Open spherical roller bearings, 30 x 72 x 19 mm, carry the pivots of a lifting arm that works in wet glass dust. Each is packed with grease. This part closes the bearing's inner side and turns with the axle.

- Axle journal: 30.015 mm, with a shoulder at least 41 mm across.
- It is clamped between that shoulder and a shim ring, 30 x 42 mm and nominally 0.5 mm thick, that bears on the inner ring.
- It may take up to 0.8 mm of the axle's length.
- It must not touch the outer ring, 72 mm across, which stands still.
- The pivots rock slowly through 76 degrees.
- 640 a year.

A rubbing seal isn't needed to hold the grease at this slow rocking; a narrow gap does that well enough. The part is therefore a flat ring, laser-cut from 0.61 mm DC01 sheet and blackened.

The hole is 30.3 mm, so it slips over the journal without being pressed. The outside is 70 mm: it covers the rollers and most of the outer ring's face, yet stays 1 mm inside that ring's edge all round, so it can't catch on what surrounds the bearing.

The shim holds it about 0.5 mm off the outer ring. That is the sealing gap. Left open, it doesn't keep the wet glass dust out: the grains are under 0.1 mm, and the gap is at least five times as wide. So the ring doesn't protect the bearing by itself. Before the bearing is drawn up to it, its face is coated outside the shim with enough water-resistant grease to fill the gap. A bead of the same grease, about 3 mm wide, is then laid all round the ring's rim to catch the grains, and is wiped off and renewed at every service. At the tightest pivots the slot beside the rim is just under 3 mm wide, so this takes a strip of cloth and a long 2 mm nozzle. How soon the bead fouls has still to be found in use. A thicker sheet would only use up axle length, since the ring carries no load beyond being clamped between the shoulder and the shim.

The model, in build123d:

```python
"""Inner shield. Turns with the axle, against its shoulder; the shim keeps it off the outer ring.
On assembly that gap is filled with grease, and a bead of it is laid round the rim."""

from build123d import *

def disc(d, x=0, y=0):
    return Face(Wire.make_circle(d / 2, Plane((x, y, 0))))


def hollow(outer, inner):
    return Face(outer.outer_wire(), [inner.outer_wire()])


def pad(sketch, start, end, on=Plane.XY, mode=Mode.ADD):
    extrude(on.offset(start) * sketch, amount=end - start, dir=on.z_dir, mode=mode)


B21306 = (30, 72, 19)
SHIELD_T = 0.61

with BuildPart() as p:
    pad(hollow(disc(B21306[1] - 2), disc(B21306[0] + 0.3)), 0, SHIELD_T)

result = p.part
```
